It looks like a headphone, but it also ties a toy's carrying handle to its head. Datum: the head's side, on the upright seam between its front and rear shells; y up, z outward.
- The head's wall is 3 mm thick. The seam has two notches at y ±10, each 6.6 mm high and 9.2 mm front to back. The front shell is there first, and the rear one closes from behind and slides under the cup.
- The head curves away by about 3 mm at the cup's front edge.
- The handle's end lies between z 0.8 and 4.6, with two eyes at y ±10, 11.24 mm high and 9.24 front to back.
- The handle enters from above at y 20, 9.5 mm thick and 25 wide, centred on z 4.7.
- A 70 N pull at the handle's top, y 92, is shared by two cups.
- No visible fasteners. About 70 mm across.
- 100,000 a year.

The head's own seam can do the fastening. Two posts on the cup pass through the handle's eyes into the notches. There each post narrows to 6.4 mm, and behind the wall it is 11 mm high again. Once the rear shell closes, it can't come out.

A fore-and-aft pull puts 35 N on each side, 92 mm above the cup's middle. Of two posts 20 mm apart, the upper one then carries 35 × 102 / 20 = 179 N, which bends its neck with about 14 MPa, low enough for ABS.

Posts that are plain crosses of 3 and 2.4 mm ribs would take the pull too, with about 18 MPa. But their draft would make these 3.4 and 2.8 mm thick where they meet the 3 mm dome, and they would sink the outside. So each rib is a pair of 1.4 mm ribs with a 3.6 mm gap, and the necks are cut through both uprights. The ribs are 1.8 mm at the dome, 60% of its wall. A pair measures 6.4 mm over its ribs, as much as the neck is high, so no thin blade of steel is left between the level ribs and the slide that forms the necks. The cup is a 3 mm shell: a round saucer 65 mm across with an upright oval dome, 17.5 mm high. The front of its rim dips 1.2 mm toward the head's curve, which leaves up to 1.8 mm open at the front edge; a deeper rim would catch on the front shell as the cup is pushed on from behind. The rear is flat, so the rear shell can slide under it. A notch at the top lets the handle in, and a slide in the mould forms the necks.

The part in FreeCAD (millimetres):

```python
"""Right ear cup."""

import math
import FreeCAD as App
import Part
from FreeCAD import Vector

WALL = 3  # shells
RIB_DRAFT = 0.6
HEAD_W = 142
EAR_D, EAR_H, EAR_UP, EAR_HUG = 67, 17.5, 2, 1.5
EAR_SAUCER, EAR_DOME, EAR_SUNK = 7.5, (47, 63), 2.5  # the height of a cup's saucer; the dome on it, fore and aft and upright; where both start
EAR_POSTS, EAR_POST, EAR_NECK, EAR_GROOVE, EAR_POST_END = (10, -10), (9, 11), 6.4, (-3.3, 0.15), -6.3
EAR_RIB = 1.4  # at a post's end; 1.8 at the dome, so that it doesn't sink
ARCH_W = 25
ARCH_ROWS = [(75.7, 22, 9.5), (75, 34, 9.5), (71.7, 47, 9.5), (62.5, 61, 11), (49.5, 74.5, 13), (34, 85, 14), (18, 91.5, 14), (0, 94, 14)]  # x, height, thickness


def norm(power, *values):
    return sum(abs(v) ** power for v in values) ** (1 / power)


def ear_form(x, y, z):
    """A round saucer, and the upright oval dome that rises from it."""
    rise = lambda height: max(z + EAR_SUNK, 0) / (height + EAR_SUNK)
    saucer = norm(1.9, 2 * math.hypot(x, y) / EAR_D, rise(EAR_SAUCER))
    crown = norm(1.9, 2 * math.hypot(x / EAR_DOME[0], y / EAR_DOME[1]), rise(EAR_H))
    return norm(-40, max(saucer, 1e-3), max(crown, 1e-3)) - 1


FORMS = {ear_form: ((0, 0, -3), (30, 30, 17), 64)}  # middle, proportions, points round a section


def section(form, rise):
    """Points and normals of a form, all round, seen from its middle at that angle of rise."""
    middle, (a, b, h), count = FORMS[form]
    found = []
    for k in range(count):
        turn, tilt = 2 * math.pi * (k + 0.5) / count, math.radians(rise)
        way = a * math.cos(tilt) * math.sin(turn), b * math.cos(tilt) * math.cos(turn), h * math.sin(tilt)
        near, far = 0.2, 1.8
        for _ in range(24):
            reach = (near + far) / 2
            point = [m + w * reach for m, w in zip(middle, way)]
            near, far = (reach, far) if form(*point) < 0 else (near, reach)
        slope = [form(*(p + 0.05 * (i == j) for j, p in enumerate(point))) - form(*(p - 0.05 * (i == j) for j, p in enumerate(point))) for i in range(3)]
        normal = Vector(*slope)
        normal.normalize()
        found.append((Vector(*point), normal))
    return found


def loop(points):
    curve = Part.BSplineCurve()
    curve.interpolate(Points=points, PeriodicFlag=True, Parameters=[float(i) for i in range(len(points) + 1)])
    return Part.Wire([curve.toShape()])


def skin(form, inset=0):
    """The form's body, lofted through its sections, that much inside its surface. It reaches past the parting plane."""
    rows = [[p - n * inset for p, n in section(form, rise)] for rise in range(0, 86, 5)]
    for end in (0, -1):
        level = sum(p.z for p in rows[end]) / len(rows[end])
        rows[end] = [Vector(p.x, p.y, level) for p in rows[end]]
    return Part.makeLoft([loop(row) for row in rows], True, False, False, 8)


def lean(height, draft):
    return abs(height) * math.tan(math.radians(draft))


def rectangle(width, length, z):
    x, y = width / 2, length / 2
    return Part.makePolygon([Vector(-x, -y, z), Vector(x, -y, z), Vector(x, y, z), Vector(-x, y, z), Vector(-x, -y, z)])


def block(width, length, tip, root, draft=RIB_DRAFT):
    """A rib, width by length at its tip and wider toward its root."""
    grown = lean(root - tip, draft)
    return Part.makeLoft([rectangle(width, length, tip), rectangle(width + 2 * grown, length + 2 * grown, root)], True, True)


def ear_rim():
    """What is cut off a cup: its front half dips toward the head's curve, and the rear shell slides under its flat rear half."""
    reach, top = EAR_D / 2 + 1, 0.15
    radius = (reach ** 2 + EAR_HUG ** 2) / (2 * EAR_HUG)
    half = math.asin(reach / radius) / 2
    start, end = Vector(0, -EAR_D, top), Vector(-reach, -EAR_D, top - EAR_HUG)
    middle = Vector(-radius * math.sin(half), -EAR_D, top - radius * (1 - math.cos(half)))
    arc = Part.Arc(start, middle, end).toShape()
    rest = Part.makePolygon([end, Vector(-reach, -EAR_D, -4), Vector(EAR_D, -EAR_D, -4), Vector(EAR_D, -EAR_D, top), start])
    return Part.Face(Part.Wire([arc] + rest.Edges)).extrude(Vector(0, 2 * EAR_D, 0))


def arch_notch():
    x, y, thick = ARCH_ROWS[0]
    middle, half, wide = x - HEAD_W / 2, thick / 2 + 0.15, ARCH_W / 2 + 0.2
    level = y - EAR_UP - 0.5
    points = [(wide, middle), (wide * 0.95, middle + half * 0.46), (wide * 0.76, middle + half * 0.81), (wide * 0.4, middle + half * 0.96), (0, middle + half)]
    curve = Part.BSplineCurve()
    curve.interpolate(Points=[Vector(px, level, pz) for px, pz in points], InitialTangent=Vector(-0.02, 0, 1), FinalTangent=Vector(-1, 0, 0))
    curve.join(curve.toShape().mirror(Vector(0, 0, 0), Vector(1, 0, 0)).Edges[0].Curve)
    rest = Part.makePolygon([Vector(px, level, pz) for px, pz in [(wide, middle), (wide + 0.2, -5), (-wide - 0.2, -5), (-wide, middle)]])
    return Part.Face(Part.Wire([curve.toShape()] + rest.Edges)).extrude(Vector(0, 16, 0))


def make_left_ear_cup():
    """Two cross-ribbed posts pass through the arch's eyes. Their necks lie in the head's seam and their heads behind its wall."""
    aside = (EAR_NECK - EAR_RIB) / 2  # a pair of ribs measures as much across as the neck is high
    ribs, grooves = [], []
    for y in EAR_POSTS:
        for way in (1, -1):
            ribs.append(block(EAR_POST[0], EAR_RIB, EAR_POST_END, EAR_H).translated(Vector(0, y + way * aside, 0)))
            ribs.append(block(EAR_RIB, EAR_POST[1], EAR_POST_END, EAR_H).translated(Vector(way * aside, y, 0)))
            corner = Vector(-(EAR_POST[0] + 1) / 2, y + way * (EAR_NECK / 2 + 2) - 2, EAR_GROOVE[0])
            grooves.append(Part.makeBox(EAR_POST[0] + 1, 4, EAR_GROOVE[1] - EAR_GROOVE[0], corner))  # through both uprights
    posts = ribs[0].multiFuse(ribs[1:]).removeSplitter()
    for groove in grooves:
        posts = posts.cut(groove)
    length = 2 * (EAR_POSTS[0] + EAR_POST[1] / 2 + 1)
    room = Part.makeBox(2 * EAR_POST[0], length, -EAR_POST_END, Vector(-EAR_POST[0], -length / 2, EAR_POST_END))
    posts = posts.common(skin(ear_form, WALL / 2).fuse(room))

    cup = skin(ear_form).cut(ear_rim()).cut(arch_notch())
    cup = cup.cut(skin(ear_form, WALL))
    return cup.fuse(posts).removeSplitter()


cup = make_left_ear_cup().mirror(Vector(0, 0, 0), Vector(1, 0, 0))

result = cup
Part.show(result)
```
